Inside a powered hip or knee pivot, two angular contact bearings, 15 × 35 × 11 mm, sit back to back on a fixed 15 mm axle. Between their outer rings the aluminium hub has a shoulder 17 mm long with a 30 mm bore. The inner rings, 22.7 mm across on their far sides but only about 19 mm where they face each other, need a matching distance piece on the axle.

A nut on the axle presses the first inner ring, your part and the second inner ring together; allow 5 kN. The bearings are of a type made for pairing, so their preload is right when inner and outer distances are equal. Your part stands still with the axle while the hub swings round it through about 110°. The bearings are sealed, and their seals must not be touched. The space is closed and dry. 800 pieces a year.

Length is what matters: 17 mm, the same as the hub's shoulder. Too short and the nut overloads the balls, too long and the joint has play. A few hundredths of a millimetre already do either. So both ends are ground parallel after turning, and the length is the size to inspect: each part goes with a hub whose shoulder measures the same within 0.01 mm.

The outside is 19 mm, which leaves 5.5 mm all round to the turning hub. The inner ring is only about 19 mm across on this side, so a 20 mm part would stand out 0.5 mm all round in front of the seal, and might rub it. The bore is 15.5 mm, loose on the axle. A close fit would add nothing, since the rings are already centred, and it could bind during assembly. The part can sit 0.25 mm off centre, but its flat ends then reach out 9.35 mm from the axis and the ring 9.5 mm, and the chamfer keeps the edge beyond them off the seal.

At 19 mm outside, the end face is 18.2 mm across inside the chamfer. The ring's rounded bore edge can reach out to 17 mm, which leaves 33 mm² to bear. Under 5 kN they carry 150 MPa, which C45 takes without settling, and steel keeps the same length as the steel axle when the joint warms up. The hub's aluminium shoulder grows about 0.004 mm more over 20 K, which adds only a little preload. The outer edges have 0.4 mm chamfers, so that no burr lifts the ring off its seat. It needs no coating in a closed, dry hub.

The part in OpenSCAD (millimetres):

```openscad
// Bearing spacer.

$fn = 96;

BEARING_W = 11;
BEARING_Z = [1, 29];
SPACER_BORE = 15.5;

d = 19;  // no wider than the inner rings where they face each other, so that it clears their seals
bore = SPACER_BORE;
length = BEARING_Z[1] - BEARING_Z[0] - BEARING_W;

// Revolves a profile of [diameter, z] corners about the z axis.
module turned(profile) {
    rotate_extrude()
        polygon([for (c = profile) [c[0] / 2, c[1]]]);
}

turned([
    [bore, 0], [d - 0.8, 0], [d, 0.4],
    [d, length - 0.4], [d - 0.8, length], [bore, length]
]);
```
